When our toy dog bows, one rocking piece lowers its head and drives its front legs. Datum: the neck pin's axis at the dog's mid-plane; x rearward, z up, y right.
- Neck pin 3 mm, between body posts whose faces are at y −13.2 and 16.7.
- Leg rod 4 mm, across the dog at z −47.
- Cam shaft at x 19.6, z −61.5. Its 4 mm pin, on 8.4 mm throw, sticks out from y 13.6 to 17.3 and must rock the piece 15° from rest, where the cam is at dead centre.
- Both skull halves are screwed on with 2.3 mm tapping screws at (x −6, z 26) and (9, 28), against faces at y −13 and 16.5.
- The jaw's tail must be stopped at x −16.5, z 30.
- A gearbox fills the space below z −53 at x 0, rising to z −49 at x 20, out to y 11.
- The legs' crank shaft, 4 mm, leaves the gearbox at x 0, z −66 and runs on to the right, past y 17.

A child may push the head sideways with 30 N at z 28. 100,000 a year.

The sideways push makes 30 x 28 = 840 N mm at the neck. A plain plate 2.5 mm thick and 8.6 mm wide there would see over 90 MPa, more than twice what ABS stands. So I spread the piece over 29.5 of the 29.9 mm between the posts, as open boxes above and below the pin. The posts then take its moment as a pair of forces of about 28 N.

One 2.5 mm plate, at y 14 to 16.5, closes the boxes on the right and reaches down past the gearbox to the cam, 2 mm clear of the crank shaft at rest. Its slot is 4.2 mm wide, with 0.5 mm to spare at each end of the pin's travel. It lies 7.5 degrees off the line to the cam shaft, so that rest falls on the dead centre.

It is moulded in ABS, with the boxes open to the left. The two long bores are moulded small, with draft, and reamed to 3.2 and 4.1 mm. A short arm at the top stops the jaw.

The model, in CadQuery:

```python
"""Neck lever. Rocked by the bark cam: it carries the skull above its pivot and the shoulder rod below, each on a box section.

Drawn where it sits in the dog: the brief's datum, the neck pin's axis, lies at x 2, z 130."""

import math
import cadquery as cq


def polar(at, length, angle):
    """The point (x, z) at that distance and angle from another."""
    return at[0] + length * math.cos(math.radians(angle)), at[1] + length * math.sin(math.radians(angle))


def bearing(a, b):
    """The angle of the line from a to b."""
    return math.degrees(math.atan2(b[1] - a[1], b[0] - a[0]))


CRANK_AT = (2, 64)
FORK = 19
ROD_AT = (CRANK_AT[0], CRANK_AT[1] + FORK)
NECK_AT = (CRANK_AT[0], 130)
NOD = 15
JAW_STOP_AT = (-14.5, 159.9)
MODULE = 0.5
MESH_GAP = 0.1
WHEEL_TEETH = 40
BARK_AT = polar(CRANK_AT, MODULE * WHEEL_TEETH + MESH_GAP, 13)
SHAFT = 4
PLAY = 0.2
CAM_THROW = math.dist(NECK_AT, BARK_AT) * math.sin(math.radians(NOD / 2))
CAM_PIN = 4
SLOT_ANGLE = bearing(NECK_AT, BARK_AT) - NOD / 2  # the lever's slot at rest, where the cam stands at its dead point
NECK_PIN = (3, 45)
SMALL_SCREW = 2.3
LEVER_Y, LEVER_DEEP, LEVER_BORES = (14, 16.5), -13, [(NECK_AT, NECK_PIN[0] + PLAY), (ROD_AT, SHAFT + 0.1)]
SKULL_SCREWS = [(-4, 156), (11, 158)]
LEVER_ENDS = {-1: LEVER_DEEP, 1: LEVER_Y[1]}


def belt(corners, y, grow=0):
    """The outline drawn at y, anticlockwise round circles (x, z, radius)."""
    corners = [(x, z, r + grow) for x, z, r in corners]
    pairs = list(zip(corners, corners[1:] + corners[:1]))
    outs = [bearing(a, b) - math.degrees(math.acos((a[2] - b[2]) / math.dist(a[:2], b[:2]))) for a, b in pairs]
    outline = cq.Workplane("XZ", origin=(0, y, 0)).moveTo(*polar(corners[0], corners[0][2], outs[-1]))
    for k, (a, b) in enumerate(pairs):
        turn = (outs[k] - outs[k - 1]) % 360
        outline = outline.threePointArc(
            polar(a, a[2], outs[k - 1] + turn / 2), polar(a, a[2], outs[k])
        ).lineTo(*polar(b, b[2], outs[k]))
    return outline.close()


def slab(corners, y0, y1, draft=0):
    """Extrudes a belt across the dog from y0 to y1; with draft it narrows on the way."""
    start = belt(corners, y0)
    if not draft:
        return start.extrude(y0 - y1)
    end = belt(corners, y1, grow=-abs(y1 - y0) * math.tan(math.radians(draft)))
    return cq.Workplane(obj=cq.Solid.makeLoft([start.val(), end.val()], True))


def cone(at, y0, y1, d, draft):
    """A round tool that is d across at y1 and widens toward y0 by the draft."""
    length = abs(y1 - y0)
    flare = length * math.tan(math.radians(draft))
    return cq.Solid.makeCone(d / 2 + flare, d / 2, length, cq.Vector(at[0], y0, at[1]), cq.Vector(0, y1 - y0, 0))


def pilot(at, y0, y1, screw):
    """The tapered hole in which a tapping screw forms its thread, 0.8 of its size at half depth."""
    return cone(at, y0, y1, 0.8 * screw - abs(y1 - y0) * math.tan(math.radians(0.6)), 0.6)


reach = math.dist(NECK_AT, BARK_AT)
slot = [polar(NECK_AT, reach + s * (CAM_THROW + 0.4), SLOT_ANGLE) for s in (-1, 1)]
x, waist, ((x0, z0), (x1, z1)) = NECK_AT[0], 105, SKULL_SCREWS
mast = [(*NECK_AT, 4.3), (x1, z1, 3), (x0, z0, 3)]

lever = slab([(*ROD_AT, 4.2), (x + 8, waist, 2.4), (*NECK_AT, 4.2), (x - 7, waist, 2.4)], LEVER_Y[0], LEVER_DEEP, 0.6)
for tip, z in (((x, NECK_AT[1] - 6.5, 2.4), waist + 3), ((x, ROD_AT[1] + 6.4, 2.2), waist - 3)):
    wings = [(x - 5.2, z, 2.2), (x + 6.2, z, 2.2)]
    lever = lever.cut(slab([tip, *(wings if z > waist else wings[::-1])], LEVER_DEEP, LEVER_Y[0], 0.6))
lever = lever.union(
    slab(
        [(*ROD_AT, 4.4), (*slot[1], 4.8), (*slot[0], 6), (x + 8, waist, 2.6), (*NECK_AT, 4.4), (x - 7, waist, 2.6)],
        *LEVER_Y,
    )
)
for outline in (mast, [(x0, z0 + 1, 1.7), (*JAW_STOP_AT, 1.7)]):  # the second stops the jaw's tail, if the mouth is prised open
    lever = lever.union(slab(outline, *LEVER_Y))
    lever = lever.union(slab(outline, LEVER_Y[0], LEVER_DEEP, 0.6))
lever = lever.cut(
    slab(
        [(x, NECK_AT[1] + 6, 2.1), (x1 - 2, z1 - 5.5, 1.5), ((x0 + x1) / 2, z0, 2.2), (x0 + 1.8, z0 - 6.5, 1.5)],
        LEVER_DEEP, LEVER_Y[0], 0.6,
    )
)
lever = lever.cut(slab([(*p, (CAM_PIN + PLAY) / 2) for p in slot], *LEVER_Y))

for at, d in LEVER_BORES:
    lever = lever.cut(
        cq.Workplane("XZ", origin=(at[0], LEVER_Y[1], at[1])).circle(d / 2).extrude(LEVER_Y[1] - LEVER_DEEP)
    )
    for side, y in LEVER_ENDS.items():
        lever = lever.cut(cone(at, y, y - side * 0.4, d, 45))  # a lead-in
for at in SKULL_SCREWS:
    for y in LEVER_ENDS.values():
        lever = lever.cut(pilot(at, y, sum(LEVER_ENDS.values()) / 2, SMALL_SCREW))

result = lever
```
